- Closes the top of a robot's camera head, and comes off for repairs.
- Datum: the head's tilt and pan axes cross at the origin; x forward, y left, z up.
- Below: a housing from x = -78 to 66 and y = -92 to 104. It is open in front. Its foam gasket runs along the sides and back and, once squeezed, has its top at z = 58.5. M2.5 threads at x = 34, -3 and -40, at y = -89 and 101.
- In front: a plate whose back is at x = 66 and whose top edge is at z = 65; the two tops should be level. The plate lies on a film of liquid gasket. M2.5 screws come through it at y = -43, 6 and 55, z = 61.3.
- Rain should drip clear of the housing's rear wall.
- Knocks and handling only, but every gram hangs on a long neck.
- 200 a year.

Between gasket and top edge there are 6.5 mm. Solid, that would be a heavy plate, so it is milled out from below to a 1.2 mm skin. A rim 3 mm wide along the sides and back presses on the gasket. At the front, where the housing is open, a rim 2 mm wide lies against the front plate instead, and liquid gasket seals it there. 6061-T6 is strong enough, as nothing but knocks loads it.

The six lid screws sit in notches along the side edges, on ears 1.5 mm thick. Their heads end at z = 62.5, below the top, so they do not catch. Bosses 11 mm across keep metal round them.

The front edge has three more bosses, with M2.5 threads 6 mm deep for the screws through the front plate.

At the back the lid runs on to x = -93, 15 mm past the housing, as a visor that sheds rain. It is hollowed too. The front holes are drilled in a jig, the rest from above and below.

CAD program (CadQuery, mm):

```python
"""Head lid."""

import math
import cadquery as cq

GASKET = 1
FACE_X = 72
FACE_T = 6
BACK_X = -78
VISOR_X = -93
HEAD_RIGHT = -92
HEAD_LEFT = 104
HEAD_TOP = 65
SHELL_TOP = 57.5
LID_SKIN = 1.2
HEAD_LID_SCREWS = [(x, y) for x in (34, -3, -40) for y in (HEAD_RIGHT + 3, HEAD_LEFT - 3)]
BROW_SCREWS = [(HEAD_RIGHT + k * (HEAD_LEFT - HEAD_RIGHT) / 4, 61.3) for k in (1, 2, 3)]
PITCH = {2: 0.4, 2.5: 0.45, 3: 0.5, 4: 0.7, 5: 0.8, 6: 1, 8: 1.25}
CLEAR = {2: 2.4, 2.5: 2.9, 3: 3.4, 4: 4.5, 5: 5.5}


def oblong(x0, x1, y0, y1, z0, z1):
    return cq.Workplane(origin=(x0, y0, z0)).box(x1 - x0, y1 - y0, z1 - z0, centered=False)


def pocket(room, bosses, boss_d, corner_r, z0, z1):
    """room less round bosses, with every inside corner rounded."""
    posts = cq.Workplane(origin=(0, 0, z0)).pushPoints(bosses).circle(boss_d / 2).extrude(z1 - z0)
    return room.cut(posts).edges("|Z").fillet(corner_r)


def tapped(body, plane, points, d, depth):
    """A blind thread, drilled two pitches deeper."""
    return (
        body.copyWorkplane(plane)
        .pushPoints(points)
        .hole(d, depth)
        .copyWorkplane(plane)
        .pushPoints(points)
        .hole(d - PITCH[d], depth + 2 * PITCH[d])
    )


def lid_notches(z0, z1):
    centres = [(x, y + math.copysign(3, y)) for x, y in HEAD_LID_SCREWS]
    return cq.Workplane(origin=(0, 0, z0)).pushPoints(centres).slot2D(12, 6, 90).extrude(z1 - z0)


def make_head_lid():
    """Overhangs at the back as a visor; its screws lie in notches along the edges."""
    under, front = SHELL_TOP + GASKET, FACE_X - FACE_T
    ceiling = HEAD_TOP - LID_SKIN
    lid = oblong(VISOR_X, front, HEAD_RIGHT, HEAD_LEFT, under, HEAD_TOP)
    bosses = HEAD_LID_SCREWS + [(front - 4, y) for y, _ in BROW_SCREWS]
    room = oblong(BACK_X + 3, front - 2, HEAD_RIGHT + 3, HEAD_LEFT - 3, under, ceiling)
    lid = lid.cut(pocket(room, bosses, 11, 3.5, under, ceiling))
    visor = oblong(VISOR_X + 2, BACK_X - 2, HEAD_RIGHT + 3, HEAD_LEFT - 3, under, ceiling)
    lid = lid.cut(visor.edges("|Z").fillet(3.5))
    lid = lid.cut(lid_notches(under + 1.5, HEAD_TOP))
    lid = (
        lid.copyWorkplane(cq.Workplane("XY", origin=(0, 0, HEAD_TOP)))
        .pushPoints(HEAD_LID_SCREWS)
        .hole(CLEAR[2.5], HEAD_TOP - under)
    )
    return tapped(lid, cq.Workplane("YZ", origin=(front, 0, 0)), BROW_SCREWS, 2.5, 6)


result = make_head_lid()
```
